- This lever takes the pull of a toggle spring and turns the main shaft of a load break switch through 36°, against a buffer at each end.
- Shaft: hexagon, 25 mm across flats. Spring pin: 18 mm tail, 200 mm from the shaft's axis.
- Datum for depth: the front faces of two fixed plates behind the lever. The spring pulls in a plane 42 mm in front of them; its coils begin at 17 mm.
- Noses of these plates end 16.75 mm either side of the shaft's axis. The lever must bear on them to take the shaft's end thrust toward them.
- Buffers: 32 mm round, 12 mm high, standing on the plates. At each end of the swing the buffer's centre lies 140 mm out along the lever and 38 mm to its side.
- Dampers: ahead of each buffer, a hydraulic damper brakes the spring pin's 30 mm body over its last 14 mm, square to the lever, and takes 40 J at most. Its axis lies 15 mm in front of the datum. Its button, 12 mm round, reaches back beside the lever, which must be narrower than the pin's body there.
- Load: up to 1,770 N from the spring, nearly along the lever; up to 1,200 N while a damper brakes.
- Works in SF6 with arc products; 500 a year.

The spring pulls well in front of the lever, so the plate is bent out of its plane. At 12 mm, with 0.5 mm of play behind it, the offset is 35.5 mm: 1,770 x 35.5 = 63 N m. Just below the pin the lever is 30 mm wide, so the stress is 63,000 / (30 x 12² / 6) = 87 MPa. An 8 mm plate would reach about 207 MPa, the yield of 304.

Braking loads the lever more, and sets its thickness. Spread evenly over 14 mm, 40 J make 2,860 N on the pin. If all of it comes through the shaft, the lever's root, 184 mm from the pin, is bent in its plane with 2,860 x 184 / (12 x 44² / 6) = 136 MPa. The spring adds 1,200 x 35.5 / (44 x 12² / 6) = 40 MPa. The sum, 176 MPa, is below the yield, but a damper whose force peaks 23% above its mean would use up the rest. The only reserve beyond that is the energy of lever and spring themselves, which does not pass the root. So the dampers must be set to brake evenly.

The sides run parallel, 44 mm apart, past the buffers' centres, so that each buffer meets a straight edge. Beyond them the lever tapers toward the pin. Beside the damper's button it is at most 29 mm wide, so that the button meets the pin's 30 mm body and not the lever.

A round hub of 54 mm surrounds the hexagon hole. It overlaps each plate's nose by about 10 mm at every angle and leaves 12 mm of metal outside the hexagon's corners.

The outline is laser-cut from 304, which can be welded to shaft and pin and needs no coating. Only the pin's seat is drilled and reamed.

CAD program (CadQuery, mm):

```python
"""Output lever.

The origin lies on the shaft's axis, in the lever's front face.
z points back toward the plates, whose front faces lie at z = 12.5.
"""

import math

import cadquery as cq

HEX_AF = 25
HEX_PLAY = 0.1
LEVER_R = 200
LEVER_T = 12
LEVER_W = 44
LEVER_HUB = 54
LEVER_END = 28
SPRING_PIN_TAIL = 18
BUFFER_R = 140


def hexagon_hole(play):
    """For the main shaft."""
    return (
        cq.Workplane("XY")
        .transformed(rotate=(0, 0, 30))
        .polygon(6, (HEX_AF + play) / math.cos(math.radians(30)))
        .extrude(LEVER_T)
    )


end_x = LEVER_END / 2 - 3
end_y = LEVER_R + LEVER_END / 2

arm = (
    cq.Workplane("XY")
    .polyline([
        (LEVER_W / 2, 0),
        (LEVER_W / 2, BUFFER_R + 10),
        (end_x, end_y),
        (-end_x, end_y),
        (-LEVER_W / 2, BUFFER_R + 10),
        (-LEVER_W / 2, 0),
    ])
    .close()
    .extrude(LEVER_T)
    .edges("|Z").edges(">>Y[1]").fillet(40)
    .edges("|Z").edges(">Y").fillet(12)
)
hub = cq.Workplane("XY").circle(LEVER_HUB / 2).extrude(LEVER_T)

result = (
    arm.union(hub)
    .cut(hexagon_hole(2 * HEX_PLAY))
    .faces(">Z").workplane(origin=(0, LEVER_R, LEVER_T))
    .hole(SPRING_PIN_TAIL)
)
```
